- Covers the lower left side of a patrol robot, around and between two steered wheels.
- Datum: the ground under the robot's middle; x left, y rearward, z up.
- The hood's lower edge runs through (166, -471, 391), (262, -343, 410), (300, -73, 449) and (258, 450, 526). Leave a visible gap below it.
- M5 threads lie behind the skin at (274, -95, 335), (268, 75, 335), (183, -462, 358), (250, 435, 492) and (251, 418, 398), in separate welded or folded parts.
- The skirt meets a panel at each end. The front one's face stands at y = -484 down to z = 330, then slopes back to y = -385 at z = 244. The rear one's face leans from y = 463 at z = 519 to y = 411 at z = 255.
- Wheels: tyres 305 × 80 mm, steering ±90° about x = 230, y = ±280, and rising 37 mm. The legs over them reach z = 358, and the steering units above that x = 260.
- Loads: only its own weight, and brushing contact.
- Rain, stones and spray.
- 200 a year.

The wheels decide the outline. With a wheel straight ahead, its tyre reaches to 127.5 mm from the robot's middle. The sheet between the wheels therefore narrows downward and ends at y = -102 and 112. Over the wheels the lower edge is at 371 mm, 13 mm above the legs at full bump.

One 1.9 mm sheet of 5052-H32 makes the whole side: six flats and five bends, laser cut, with no weld. The bends give stiffness that a flat sheet this long wouldn't have. At the bottom the sheet turns inward, down to 166 mm, and at the tail a flap turns in under the corner.

The upper edge follows the hood with a 9 mm gap, so small errors in either part don't show. The five screws reach four different parts, so their holes are 6.5 mm for M5. The skirt is painted gloss black.

CAD program (CadQuery, mm):

```python
"""Skirt left."""

from math import atan2, degrees, tan
import cadquery as cq

SKIN = 1.9
SEAM = 0.1  # each edge stands back this far from a welded seam
CLEAR = {3: 3.4, 4: 4.5, 5: 5.5, 6: 6.6, 8: 9}  # clearance holes


def at_x(x):
    return cq.Plane.named("YZ", (x, 0, 0))


def at_y(y):
    return cq.Plane.named("ZX", (0, y, 0))


def at_z(z):
    return cq.Plane.named("XY", (0, 0, z))


def through(a, b, c, inside=(0, 0, 500)):
    """The plane of three points, facing away from inside."""
    a, b, c = cq.Vector(a), cq.Vector(b), cq.Vector(c)
    normal = (b - a).cross(c - a).normalized()
    return cq.Plane(a, (b - a).normalized(), normal if normal.dot(a - cq.Vector(inside)) > 0 else -normal)


def across(a, b, inside=(0, 0, 500)):
    """The plane of two points that runs along x."""
    return through((0, a[-2], a[-1]), (1, a[-2], a[-1]), (0, b[-2], b[-1]), inside)


def meet(*planes):
    """The point that three planes share."""
    (a, p), (b, q), (c, r) = [(plane.zDir, plane.zDir.dot(plane.origin)) for plane in planes]
    return (b.cross(c) * p + c.cross(a) * q + a.cross(b) * r) * (1 / a.dot(b.cross(c)))


def on(plane, second, third):
    """A place for a hole: z points out of the work."""
    return cq.Plane(meet(plane, second, third), plane.xDir, plane.zDir)


def folded(facets, t, inside):
    """Sheet metal whose outer faces are the facets, given by their corners.

    An edge that two facets share is a bend, unless both are already tied in by earlier bends: then it is a seam."""
    radius = t
    every = [[cq.Vector(p) for p in facet] for facet in facets]
    planes, edges = [], {}
    for k, facet in enumerate(every):
        normal = sum((a.cross(b) for a, b in zip(facet, facet[1:] + facet[:1])), cq.Vector()).normalized()
        if normal.dot(facet[0] - cq.Vector(inside)) < 0:
            facet.reverse()
            normal = -normal
        planes.append(cq.Plane(facet[0], (facet[1] - facet[0]).normalized(), normal))
        for i, (a, b) in enumerate(zip(facet, facet[1:] + facet[:1])):
            edge = frozenset(tuple(round(v, 2) for v in p.toTuple()) for p in (a, b))
            edges.setdefault(edge, []).append((k, i))

    back, bends, tied = {}, [], {0}
    for (k, i), (m, j) in sorted(pair for pair in edges.values() if len(pair) == 2):
        way = (every[k][(i + 1) % len(every[k])] - every[k][i]).normalized()
        angle = atan2(planes[k].zDir.cross(planes[m].zDir).dot(way), planes[k].zDir.dot(planes[m].zDir))  # convex is positive
        if m not in tied:
            tied.add(m)
            bends.append((k, i, m, j, way, angle))
            back[k, i] = back[m, j] = (radius + t * (angle > 0)) * tan(abs(angle) / 2)
        else:
            back[k, i] = back[m, j] = t * (angle > 0) * tan(angle / 2) + SEAM

    bent, ends = {e for k, i, m, j, *_ in bends for e in ((k, i), (m, j))}, {}
    sheet = cq.Workplane()
    for k, facet in enumerate(every):
        corners, count, normal = [], len(facet), planes[k].zDir
        for i, p in enumerate(facet):
            before = (i - 1) % count
            u, v = (p - facet[before]).normalized(), (facet[(i + 1) % count] - p).normalized()
            sides = [cq.Plane(p + normal.cross(w) * back.get((k, e), 0), w, normal.cross(w)) for w, e in ((u, before), (v, i))]
            if u.cross(v).Length < 0.05:  # a nearly straight corner steps from one edge to the next
                pair = [side.origin for side in sides]
            else:
                corner = meet(planes[k], *sides)
                relief = 1.2 * t / (u + v).Length if {(k, before), (k, i)} <= bent else 0  # keeps two bends a thickness apart
                pair = [corner - u * relief, corner + v * relief]
            ends[k, before, 1], ends[k, i, 0] = pair
            corners += pair if (pair[0] - pair[1]).Length > 1e-4 else pair[:1]
        points = [planes[k].toLocalCoords(p).toTuple()[:2] for p in corners]
        sheet = sheet.union(cq.Workplane(planes[k]).polyline(points).close().extrude(-t))

    for k, i, m, j, way, angle in bends:
        start, normal = ends[k, i, 0], planes[k].zDir
        low = max(0, (ends[m, j, 1] - start).dot(way))
        high = min((ends[k, i, 1] - start).dot(way), (ends[m, j, 0] - start).dot(way))
        axis = ((0, -radius - t), (1, -radius - t)) if angle > 0 else ((1, radius), (0, radius))
        sheet = sheet.union(
            cq.Workplane(cq.Plane(start, way, way.cross(normal)))
            .polyline([(low, 0), (high, 0), (high, -t), (low, -t)])
            .close()
            .revolve(degrees(abs(angle)), *axis)
        )
    return sheet


BODY = (0, 0, 500)  # a point inside the body
BELT = across((-469, 391), (463, 528), (0, 0, 0))  # the hood's lower edge lies in this plane
SILL = cq.Plane(BELT.origin - BELT.zDir * 9, BELT.xDir, BELT.zDir)  # a shadow gap under the hood
ARCH_Z, SKIRT_KNEE_Z, SKIRT_LOW_Z, VALANCE_Z, FRONT_Y = 371, 238, 166, 255, -484
SILL_NOSE = meet(SILL, at_y(FRONT_Y), at_x(169))
SILL_FRONT = meet(SILL, at_y(-343), at_x(259))
SILL_WIDE = meet(SILL, at_y(-73), at_x(297))
SILL_REAR = meet(SILL, at_y(463), at_x(247))
ARCH_FRONT, ARCH_REAR = cq.Vector(285, -173, ARCH_Z), cq.Vector(271, 208, ARCH_Z)
CORNER = through(SILL_NOSE, SILL_FRONT, SILL_NOSE - cq.Vector(0, 0, 50))
FRONT_STRIP, REAR_STRIP = through(SILL_FRONT, SILL_WIDE, ARCH_FRONT), through(SILL_WIDE, SILL_REAR, ARCH_REAR)
SKIRT = through(ARCH_FRONT, ARCH_REAR, SILL_WIDE)
KNEE_FRONT, KNEE_REAR = (meet(SKIRT, at_y(y), at_z(SKIRT_KNEE_Z)) for y in (-115, 120))
BILGE = through(KNEE_FRONT, KNEE_REAR, (165, -102, SKIRT_LOW_Z))
FRONT_FACE = across((FRONT_Y, 380), (FRONT_Y, 330))
FRONT_SLOPE = across((FRONT_Y, 330), (-385, 244))
REAR_FACE = across(SILL_REAR.toTuple(), (434, ARCH_Z))
REAR_CORNER = meet(REAR_STRIP, REAR_FACE, at_z(ARCH_Z))
ARCH_END = meet(REAR_STRIP, at_y(389), at_z(ARCH_Z))
VALANCE_LOW = meet(REAR_FACE, at_x(135), at_z(VALANCE_Z))
VALANCE = through(ARCH_END, REAR_CORNER, VALANCE_LOW)
CORNER_LOW = meet(CORNER, FRONT_STRIP, at_z(ARCH_Z))
VALANCE_RELIEF = [meet(REAR_STRIP, at_y(ARCH_END.y - a), at_z(ARCH_Z + b)) for a, b in ((0, 4), (3, 4), (3, 0))]
SKIRT_FACETS = [
    [SILL_WIDE, ARCH_FRONT, KNEE_FRONT, KNEE_REAR, ARCH_REAR],
    [SILL_FRONT, SILL_WIDE, ARCH_FRONT, CORNER_LOW],
    [SILL_WIDE, SILL_REAR, REAR_CORNER, ARCH_END, *VALANCE_RELIEF, ARCH_REAR],
    [SILL_NOSE, SILL_FRONT, CORNER_LOW, meet(CORNER, at_y(-360), at_z(ARCH_Z)), meet(CORNER, FRONT_SLOPE, at_y(-431)),
     meet(CORNER, FRONT_SLOPE, FRONT_FACE)],
    [KNEE_FRONT, KNEE_REAR, meet(BILGE, at_y(112), at_z(SKIRT_LOW_Z)), meet(BILGE, at_y(-102), at_z(SKIRT_LOW_Z))],
    [ARCH_END, REAR_CORNER, VALANCE_LOW, meet(VALANCE, at_y(392), at_z(VALANCE_Z))],
]
BAY_FRONT, BAY_REAR = -112, 92  # the battery bay's bulkheads
SKIRT_SCREWS = [on(SKIRT, at_y(BAY_FRONT + 17), at_z(335)), on(SKIRT, at_y(BAY_REAR - 17), at_z(335)), on(CORNER, at_y(-462), at_z(358)),
                on(REAR_STRIP, at_y(435), at_z(492)), on(REAR_STRIP, at_y(418), at_z(398))]


def make_skirt_left():
    skirt = folded(SKIRT_FACETS, SKIN, BODY)
    for place in SKIRT_SCREWS:
        skirt = skirt.cut(cq.Workplane(place).circle((CLEAR[5] + 1) / 2).extrude(-SKIN))
    return skirt


result = make_skirt_left()
```
